On top of a robot rabbit two sloping lids meet, and each has a grey cover that should lift at the ridge like ruffled fur. This is the right-hand cover, one a year.

Distances run up the lid from its hinge crease:
- The lid is 98.5 mm long. Its skin, to which the cover is glued, is 194 mm wide, and the thick core under the skin is 203 mm wide, on the same middle.
- An ear with a root 62 mm long stands on the cover, centred 45 mm up. It is glued down and needs a flat seat.
- The left lid's cover sweeps across the middle above this one. Its underside is 25 mm above the hinge crease at a point 5 mm short of the middle, which lies 99 mm from the crease horizontally. The lid rises 10 degrees.
- Both lids are opened by hand, so the free edges may brush and must give way.

The free edge has to yield when the lids brush, which suits 0.3 mm grey craft paper: laser-cut, glued to the lid and curled by hand at the ridge.

The sheet starts 0.5 mm from the crease and stays flat for 77 mm. The ear's root ends 76 mm up the lid, so all of it stands on glued, flat paper.

From there the paper curls up through 32 degrees at 34 mm inside radius and ends in a 2 mm straight lip. That lifts the edge about 6 mm off the lid. It ends about 5 mm short of the middle and 23 mm above the crease, so it tucks under the other cover with about 1.3 mm between them.

The sheet is 196 mm wide, 2 mm more than the lid's skin and 7 mm less than its core. It is glued on 5 mm to the rear of the lid's middle, so 4 mm of skin stays bare toward the face, and at the rear the paper reaches 1.5 mm past the core.

CAD program (CadQuery, mm):

```python
"""Right top facing."""

import math

import cadquery as cq

PAPER = 0.3
TOP_FACING_WIDTH = 196
TOP_FACING_FLAT = 77
TOP_FACING_LIP = 2
RIGHT_CURL = (32, 34)  # angle, inside radius

thickness = PAPER
width = TOP_FACING_WIDTH
angle, radius = math.radians(RIGHT_CURL[0]), RIGHT_CURL[1]


def on_curl(r, a):
    """Point of the curl at radius r, turned by a from the end of the flat."""
    return (TOP_FACING_FLAT + r * math.sin(a), thickness + radius - r * math.cos(a))


lip_x = TOP_FACING_LIP * math.cos(angle)
lip_z = TOP_FACING_LIP * math.sin(angle)

# Edge view of the strip, with its underside on Z = 0
result = (
    cq.Workplane("XZ")
    .moveTo(0, 0)
    .lineTo(TOP_FACING_FLAT, 0)
    .threePointArc(on_curl(radius + thickness, angle / 2), on_curl(radius + thickness, angle))
    .line(lip_x, lip_z)
    .line(-thickness * math.sin(angle), thickness * math.cos(angle))
    .line(-lip_x, -lip_z)
    .threePointArc(on_curl(radius, angle / 2), (TOP_FACING_FLAT, thickness))
    .lineTo(0, thickness)
    .close()
    .extrude(width / 2, both=True)
)
```
